The lowest cold disc of a vacuum trap is made in two halves; this is the left one (x < 0), lying on top. Datum: disc centre, underside of the right half, in mm.

- The right half is 0.8 thick. It reaches to x = −4 where |y| < 66, but only to x = 4 beyond. It has M3 threads at (0, ±9) and shares two 50 openings centred at (0, ±39).
- The joined disc passes a 150 bore.
- A water loop, 66.35 × 6.35, passes through along y = 0. Clamps grip its leg at x = −30 with M3 screws at y = ±7 and must shift to close on it.
- Two rods, 4 thick, pass at (−30, ±36).
- At least 2800 mm² open in this half, in coarse holes.
- The rims must not gape.
- Salt, ammonia, hydrogen chloride, 150 °C. 200 a year.

At 200 a year a turret punch with stock tools suits this half better than a die of its own. It is 0.8 mm 304 sheet, cut to a 148 mm circle, which leaves 1 mm a side in the 150 mm bore.

Two 28 mm holes at (−52, ±18) join its share of the 50 mm openings: 1963 + 1232 ≈ 3200 mm² open. They stay 5 mm inside the rim.

It laps the right half by 8 mm. The two screws sit near the centre, because the big openings take most of the joint. So at each end of the joint a tab is joggled down 1.7 mm and passes under the other half with 0.1 mm to spare, which keeps the rims together. Small reliefs free the tabs for forming.

The loop's slot is 7 mm wide and ends at x = −33.5. Clamp screws get 4 mm holes, so that the clamp can move 0.5 mm toward the tube. Rod holes are 4.5 mm.

The part in build123d (millimetres):

```python
"""Disc D left."""

from math import cos, radians, sin, tan
from build123d import *

LOOP_X = 30
SHEET_T, DISC_D, DISC_PITCH, STACK = 0.8, 148, 10, "DCBABABA"
PORT_D, PORT_CIRCLE, PORTS = 20, 120, 10
LAP = 4
TUBE_SLOT = 7
TAB_Y, TAB_END, TAB_RELIEF, JOGGLE_ANGLE, JOGGLE = 68.5, 9.5, 2.5, 45, 1.7
COVER_SCREW_Y = 7
FLOAT_HOLE = 4
PAN_D = 3
PAN_HOLE = 3.4
LAP_COLLAR = 1
ROD_X, ROD_Y, ROD_D, ROD_HOLE = 30, 36, 4, 4.5
LONG_SPACER = 36
NUTS = {4: (7, 3.2), 10: (16, 8.4)}
FACE_Z = 87
BAFFLE_Z = FACE_Z + NUTS[ROD_D][1] + LONG_SPACER
DISC_Z = [BAFFLE_Z + 2 * SHEET_T + LONG_SPACER + k * DISC_PITCH for k in range(len(STACK))]
DOWN = (Align.CENTER, Align.CENTER, Align.MAX)
RIGHT, LEFT = (Align.MIN, Align.CENTER), (Align.MAX, Align.CENTER)
CORNERS = [(-1, -1), (1, -1), (-1, 1), (1, 1)]
RODS = [(i * ROD_X, j * ROD_Y) for i, j in CORNERS]
COVER_SCREWS = [(i * LOOP_X, j * COVER_SCREW_Y) for i, j in CORNERS]


def polar(diameter, angle):
    return diameter / 2 * cos(radians(angle)), diameter / 2 * sin(radians(angle))


def port_ring(start):
    return [(PORT_D, polar(PORT_CIRCLE, start + k * 360 / PORTS)) for k in range(PORTS)]


def mirrored(diameter, x, y):
    return sorted({(diameter, (i * x, j * y)) for i, j in CORNERS})


DISC_PORTS = {"A": port_ring(0) + mirrored(PORT_D, 0, 30) + mirrored(PORT_D, 0, 0),
              "B": port_ring(180 / PORTS) + mirrored(PORT_D, 14, 19),
              "C": mirrored(30, 18, 51) + mirrored(30, 55, 0) + mirrored(PORT_D, 0, 0),
              "D": mirrored(50, 0, 39) + mirrored(28, 52, 18)}
LAP_SCREWS = {disc: [(0, -y), (0, y)] for disc, y in {"A": 55, "B": 44, "C": 30, "D": 9}.items()}


def folded(middle, thickness, radius=None):
    """The section of a sheet bent along a middle line; the inside radius is one thickness unless given."""
    with BuildSketch() as section:
        with BuildLine():
            FilletPolyline(*middle, radius=(radius or thickness) + thickness / 2)
        trace(line_width=thickness)
    return section.sketch


def upper_half(lap):
    """A half plate on -x, one thickness up. Its two rim tabs are joggled to pass under the other half."""
    start = 1.5 * SHEET_T * tan(radians(JOGGLE_ANGLE / 2))
    end, level = start + JOGGLE / tan(radians(JOGGLE_ANGLE)), 1.5 * SHEET_T
    with BuildPart() as half:
        with BuildSketch(Plane.XY.offset(SHEET_T)):
            Rectangle(DISC_D, DISC_D + 2, align=LEFT)
            Rectangle(lap, 2 * (TAB_Y - TAB_RELIEF), align=RIGHT)
            with GridLocations(0, 2 * TAB_Y - TAB_RELIEF, 1, 2):
                Rectangle(SHEET_T, TAB_RELIEF, align=LEFT, mode=Mode.SUBTRACT)
        extrude(amount=SHEET_T)
        with BuildSketch(Plane.XZ.offset(TAB_Y), Plane.XZ.offset(-TAB_Y - TAB_END)):
            add(folded([(-SHEET_T, level), (start, level), (end, level - JOGGLE), (TAB_END, level - JOGGLE)], SHEET_T))
        extrude(amount=TAB_END, dir=(0, -1, 0))
        Cylinder(DISC_D / 2, DISC_PITCH, mode=Mode.INTERSECT)
    return half.part


def lower_half(lap):
    """A flat half plate on +x, cut back at the rim for the joggles."""
    with BuildPart() as half:
        with BuildSketch():
            with Locations((LAP, 0)):
                Rectangle(DISC_D, DISC_D + 2, align=RIGHT)
                Rectangle(LAP + lap, 2 * (TAB_Y - TAB_RELIEF), align=LEFT)
            Circle(DISC_D / 2, mode=Mode.INTERSECT)
        extrude(amount=SHEET_T)
    return half.part


def make_disc_half(disc, side):
    """side -1: the left half, which lies on top; +1: the right half."""
    with BuildPart() as half:
        add(lower_half(LAP) if side > 0 else upper_half(LAP))
        with BuildSketch():
            SlotCenterToCenter(2 * LOOP_X, TUBE_SLOT)
            for diameter, place in DISC_PORTS[disc]:
                with Locations(place):
                    Circle(diameter / 2)
            with Locations(RODS):
                Circle(ROD_HOLE / 2)
            with Locations(COVER_SCREWS):
                Circle(FLOAT_HOLE / 2)
        extrude(amount=DISC_PITCH, both=True, mode=Mode.SUBTRACT)
        with Locations(LAP_SCREWS[disc]):
            if side > 0:
                Cylinder((PAN_D + SHEET_T) / 2, LAP_COLLAR, align=DOWN)
            Hole((PAN_D if side > 0 else PAN_HOLE) / 2)
    return half.part


LEVELS = list(zip(STACK, DISC_Z))
left, right = ({disc: make_disc_half(disc, side) for disc in DISC_PORTS} for side in (-1, 1))

result = [left[disc] for disc, z in LEVELS if disc == 'D'][0]
```
